- Front half of a toy's clear ball, which should glitter like cut glass and show the lights inside.
- Datum: ball's centre; x right, y up, z to the front; seam at z 0.
- Rear half: 45 mm across, with a lip 0.8 mm high between radii 21.3 and 21.85, broken for 12.7 mm at the top and 11.4 mm at the switch. Its 1.4 mm pegs reach z 2 at (±16.7, 0) and z 5 at (0, -12). Two 1.2 x 4 screws enter it at (±3.7, 19.6).
- Circuit board: front face at z 3, held at the lower peg.
- Chassis pin: 1.6 mm, at y 8, from z 10.1 to 12.3.
- Inner parts reach 21 mm from the centre at the seam.
- Through the seam: a 4.5 mm neck at the top, a 3.8 mm tube at the bottom, a sensor window 3.4 mm wide at x -5.8, a 3.4 mm jack 23° right of the bottom, and a 1.5 mm switch knob at 50° with 2 mm of travel.
- Falls from 1.5 m. As light as possible.
- 500,000 a year, one slide at most.

Clear ABS from a polished mould gives the sparkle and stands falls better than brittle polystyrene. Five staggered rings of 20 shallow hollows meet in six-sided facets round a rayed disc. Flats inside follow the hollows and keep the wall near 1 mm: light, and without thick spots that would sink. The middle of a flat lies behind the middle of each hollow, and leaves 1 mm there; an edge between two flats would leave 0.95 mm in the ring round the disc but only 0.76 mm in the ring next to the seam. The gate sits in the middle of the disc, where its mark is least noticed.

The openings for neck, sensors, jack and switch are cut into the seam's edge, so the shell draws straight and needs no slide. Round the switch a flat, 21.8 mm from the centre, gives the finger access to the knob.

Posts inside take the pegs. Each socket grips on three narrow ribs, 0.08 mm tight, which crush instead of stretching the post; clear ABS cracks under lasting stretch. Solid beyond their sockets, these three posts would be 3.5 mm thick where they meet the wall, and each would leave a sink mark outside. So the sockets run on as holes that narrow from 1.3 to 1.1 mm, with ends that slant along the dome: from z 11.4 at the outer edge to z 12.9 at the inner edge at the sides, and from z 16.5 to z 17.2 at the bottom. That leaves up to 1.2 mm round each hole and 1.1 to 1.4 mm over its end; a square end would leave up to 2.1 mm, which still sinks. Even 1.2 mm can show faintly through a 1 mm wall, so the first mouldings must be looked at for marks there. The core pins are slender, up to 12 mm long beyond the sockets, so they are hardened inserts that can be changed. Another post has a 1.8 mm socket for the chassis pin. The screw heads sit in wells over 1 mm of material, and a rebate takes the other half's lip.

The part in build123d (millimetres):

```python
"""Front shell."""

from functools import cache
from math import asin, cos, degrees, pi, radians, sin, tan
from build123d import *

WALL = 1
DRAFT, POST_DRAFT = 1, 0.6
FIRM_PRESS = 0.08  # on the diameter, on crush ribs
PLAY = 0.1  # on the diameter, round the neck
SWING = 0.2  # on the diameter, moulding in moulding
END_PLAY = 0.1
CLEAR_D = 1.4
SINK_D = 2.5
BALL_R = 22.5
SHELL_WALL, WALL_R = 1, 21.55  # the wall behind the hollows, and a sphere that lies within the wall
FACETS = 20
FACET_RINGS = [(25, 4, 0.4), (34.5, 4.9, 0.5), (45.5, 6, 0.6), (58, 7.1, 0.7), (72, 7.8, 0.5)]  # angle from the pole, width, depth
STAR_R, STAR_TIP, RAY_RIDGE, RAY_VALLEY = 7.8, 22.35, 10, 12
RIM_R, RIM_DRAFT, LIP_R, LIP_H, LIP_GAP = 21.3, 3, 21.85, 0.8, 0.05
GATE_D = 1.4
TOP_SCREWS, TOP_BOSS_D, TOP_SEAT = [(-3.7, 19.6), (3.7, 19.6)], 4.1, 1
SIDE_PEGS = [(-16.7, 0), (16.7, 0)]
FOOT_PEG = (0, -12)
POST_D = 3.2
POST_RIB_T, POST_RIB_Z = 1, 1.2
PEG_D, PEG_L, CRUSH_RIBS, CRUSH_RIB_W = 1.4, 2, 3, 0.3
PEG_CORE_D, PEG_CORE_R = 1.3, 20.7  # holes beyond the pegs' sockets, and a sphere just inside the wall, on which they end
WINDOW_D = 3.4  # under the receiver
FLAT_R, FLAT_W = 21.8, 11.2  # finger flat, from which the switch's knob stands out 1.85
FLOOR_Z = 7
DECK_Z = FLOOR_Z + WALL
CASE_R = 10.1
FRAME_PIN_D = 1.6
SOCKET_D = 3.4
SOCKET_DEPTH = 8.5
NECK_D = 4.5
BOARD_T = 0.8
BOARD_Z = 2.2
SWITCH_ANGLE = 50
KNOB_W = 1.5
SWITCH_TRAVEL = 2
JACK_ANGLE = 23
JACK_NOSE_D = 3.4
SHADE_D = 3.8
RECEIVER_AT = (-5.8, -16.2)
LENS_H = 4.45
UNDER_BASE = (Align.CENTER, Align.CENTER, Align.MAX)


def polar(r, angle):
    return r * cos(radians(angle)), r * sin(radians(angle))


def peak(corners, height):
    """Flat faces from an outline just behind the seam to a tip over the pole."""
    base = [Vector(x, y, -1) for x, y in corners]
    sides = [Face(Wire.make_polygon([a, b, (0, 0, height)])) for a, b in zip(base, base[1:] + base[:1])]
    return Solid(Shell([Face(Wire.make_polygon(base[::-1])), *sides]))


def pyramid(radius, angle, turn):
    """Its faces touch a sphere of this radius at this angle from the pole, one of them at this turn."""
    height = radius / cos(radians(angle))
    corner_r = (height + 1) / tan(radians(angle)) / cos(pi / FACETS)
    return peak([polar(corner_r, turn + (k + 0.5) * 360 / FACETS) for k in range(FACETS)], height)


def facet_turn(ring):
    return 180 / FACETS * (1 - ring % 2)


@cache
def faceted_room():
    """The inside of a shell: a flat behind each facet keeps the wall even."""
    with BuildPart() as room:
        with BuildSketch():
            Circle(RIM_R)
        extrude(amount=RIM_R - 0.1, taper=RIM_DRAFT)
        for ring, (angle, _, depth) in enumerate(FACET_RINGS):
            add(pyramid(BALL_R - depth - SHELL_WALL, angle, facet_turn(ring)), mode=Mode.INTERSECT)
        add(pyramid(STAR_TIP * cos(radians(RAY_VALLEY)) - SHELL_WALL, RAY_VALLEY, facet_turn(0)), mode=Mode.INTERSECT)
    return room.part


def lens(width, depth):
    """The hollow of one facet, on the ball's pole."""
    rim = (width / 2, (BALL_R**2 - width**2 / 4) ** 0.5)
    with BuildPart() as hollow:
        with BuildSketch(Plane.XZ):
            with BuildLine():
                radius = TangentArc((0, BALL_R - depth), rim, tangent=(1, 0), mode=Mode.PRIVATE).radius
                arc = CenterArc((0, BALL_R - depth + radius), radius, -90, degrees(asin(0.55 * width / radius)))
                Polyline(arc @ 1, ((arc @ 1).X, BALL_R + 1), (0, BALL_R + 1), arc @ 0)
            make_face()
        revolve(axis=Axis.Z)
    return hollow.part


@cache
def faceted_dome():
    """The outside of a shell: staggered rings of lenses leave six-sided facets round a rayed disc."""
    with BuildPart() as dome:
        with BuildSketch(Plane.XZ):
            Circle(BALL_R)
            Rectangle(BALL_R + 1, BALL_R + 1, align=Align.MIN, mode=Mode.INTERSECT)
        revolve(axis=Axis.Z)
        with BuildPart(mode=Mode.SUBTRACT):  # the disc is sunk within a round rim
            with BuildSketch(Plane.XY.offset(BALL_R + 1)):
                Circle(STAR_R + 0.2)
            extrude(amount=-4, taper=RIM_DRAFT)
            rays = [polar((STAR_TIP + 1) / tan(radians(RAY_VALLEY if k % 2 else RAY_RIDGE)), k * 180 / FACETS) for k in range(2 * FACETS)]
            add(peak(rays, STAR_TIP), mode=Mode.SUBTRACT)
        for ring, (angle, width, depth) in enumerate(FACET_RINGS):
            for first in (0, 1):  # neighbours overlap, so every other one at a time
                with Locations(*[Rot(0, 0, k * 360 / FACETS + facet_turn(ring)) * Rot(0, angle, 0) for k in range(first, FACETS, 2)]):
                    add(lens(width, depth), mode=Mode.SUBTRACT, clean=False)
    return dome.part


@cache
def seam_openings():
    """The ways through the seam for neck, emitter, receiver, jack and switch knob."""
    reach, start = BALL_R + 1, RIM_R - 4
    with BuildPart() as ways:
        with BuildSketch(Plane.XZ.offset(-start)):
            Circle((NECK_D + PLAY) / 2)
        extrude(amount=start - reach)
        with BuildSketch(Plane.XZ.offset(start)):
            Circle((SHADE_D + SWING) / 2)
            with Locations((RECEIVER_AT[0], (BOARD_Z - LENS_H) / 2)):
                SlotCenterToCenter(LENS_H - BOARD_Z, WINDOW_D, rotation=90)
        extrude(amount=reach - start)
        with BuildSketch(Plane.XZ.rotated((0, 0, JACK_ANGLE)).offset(start)):
            Circle((JACK_NOSE_D + 2 * SWING) / 2)
        extrude(amount=reach - start)
        with BuildSketch(Plane.XZ.rotated((0, 0, SWITCH_ANGLE)).offset(start)):
            RectangleRounded(KNOB_W + SWITCH_TRAVEL + 4 * SWING, KNOB_W + 4 * SWING, 0.4)
        extrude(amount=reach - start)
    return ways.part


def beyond_flat(angle, r):
    """All that lies outside a drafted plane, which stands r from the centre on the seam."""
    with BuildPart() as outside:
        with Locations(Rot(0, 0, angle) * Pos(0, -r) * Rot(-DRAFT, 0, 0)):
            Box(BALL_R, BALL_R, BALL_R, align=(Align.CENTER, Align.MAX, Align.CENTER))
    return outside.part


def lip_gaps(switch_angle, more):
    """The seam's lip ends at the top screws and at the finger flat."""
    with BuildSketch() as gaps:
        with Locations((0, BALL_R)):
            Rectangle(2 * TOP_SCREWS[1][0] + TOP_BOSS_D + 1 + more, 10)
        with Locations(Rot(0, 0, switch_angle) * Pos(0, -BALL_R)):
            Rectangle(FLAT_W + more, 10)
    return gaps.sketch


def shell_blank(foot_d, foot_z, switch_angle):
    """What both shells share: the faceted dome, its posts and ribs, the finger flat, and the socket for the frame's pin."""
    socket_z = CASE_R + END_PLAY
    with BuildPart() as blank:
        add(faceted_dome())
        add(beyond_flat(switch_angle, FLAT_R), mode=Mode.SUBTRACT)
        with BuildPart(mode=Mode.SUBTRACT):
            add(faceted_room())
            add(beyond_flat(switch_angle, FLAT_R - SHELL_WALL), mode=Mode.SUBTRACT)
        with BuildPart():  # posts
            for places, d, z in ((TOP_SCREWS, TOP_BOSS_D, 0), (SIDE_PEGS, POST_D, 0), ([FOOT_PEG], foot_d, foot_z), ([(0, DECK_Z)], SOCKET_D, socket_z)):
                with BuildSketch(Plane.XY.offset(z)):
                    with Locations(*places):
                        Circle(d / 2)
                extrude(amount=BALL_R, taper=-POST_DRAFT)
            with BuildSketch(Plane.XY.offset(POST_RIB_Z)):  # ribs from the side posts to the wall
                with PolarLocations(SIDE_PEGS[1][0] + POST_D / 2 - 0.2, 2):
                    Rectangle(BALL_R, POST_RIB_T, align=(Align.MIN, Align.CENTER))
            extrude(amount=BALL_R, taper=-POST_DRAFT)
            Sphere(WALL_R, mode=Mode.INTERSECT)
        with BuildSketch(Plane.XY.offset(socket_z)):
            with Locations((0, DECK_Z)):
                Circle((FRAME_PIN_D + SWING) / 2)
        extrude(amount=SOCKET_DEPTH, taper=POST_DRAFT, mode=Mode.SUBTRACT)
        with BuildSketch(Plane.XY.offset(WALL_R)):  # gate mark
            Circle(GATE_D / 2)
        extrude(amount=BALL_R - WALL_R)
    return blank.part


@cache
def peg_socket():
    """From the origin along -Z. Its ribs crush on the peg, so the post round it isn't stretched."""
    with BuildPart() as socket:
        with BuildSketch():
            Circle((PEG_D + SWING) / 2)
            with PolarLocations(PEG_D / 2, CRUSH_RIBS):
                Rectangle(PEG_D / 2, CRUSH_RIB_W, mode=Mode.SUBTRACT)
            Circle((PEG_D - FIRM_PRESS) / 2)
        extrude(amount=-PEG_L - 0.5)
        Cone(PEG_D / 2 - 0.1, PEG_D / 2 + 0.15, 0.4, align=UNDER_BASE)
    return socket.part


@cache
def make_front_shell():
    foot_z = BOARD_Z + BOARD_T
    with BuildPart() as shell:
        add(shell_blank(POST_D, foot_z, SWITCH_ANGLE))
        with BuildSketch():  # rebate for the lip
            Circle(LIP_R + LIP_GAP)
            Circle(RIM_R - 0.2, mode=Mode.SUBTRACT)
            add(lip_gaps(SWITCH_ANGLE, 0), mode=Mode.SUBTRACT)
        extrude(amount=LIP_H + END_PLAY, mode=Mode.SUBTRACT)
        for places, z in ((SIDE_PEGS, 0), ([FOOT_PEG], foot_z)):
            with Locations(*[Pos(*at, z) * Rot(180, 0, 0) for at in places]):
                add(peg_socket(), mode=Mode.SUBTRACT)
            with BuildPart(mode=Mode.SUBTRACT):  # the sockets run on, so that the posts don't sink
                with BuildSketch(Plane.XY.offset(z + PEG_L)):
                    with Locations(*places):
                        Circle(PEG_CORE_D / 2)
                extrude(amount=BALL_R, taper=POST_DRAFT)
                Sphere(PEG_CORE_R, mode=Mode.INTERSECT)
        with BuildSketch():
            with Locations(*TOP_SCREWS):
                Circle(CLEAR_D / 2)
        extrude(amount=TOP_SEAT, mode=Mode.SUBTRACT)
        add(screw_wells(), mode=Mode.SUBTRACT)
        add(seam_openings(), mode=Mode.SUBTRACT)
    return shell.part


def screw_wells():
    with BuildPart() as wells:
        with BuildSketch(Plane.XY.offset(TOP_SEAT)):
            with Locations(*TOP_SCREWS):
                Circle(SINK_D / 2)
        extrude(amount=BALL_R, taper=-POST_DRAFT)
    return wells.part


result = make_front_shell()
```
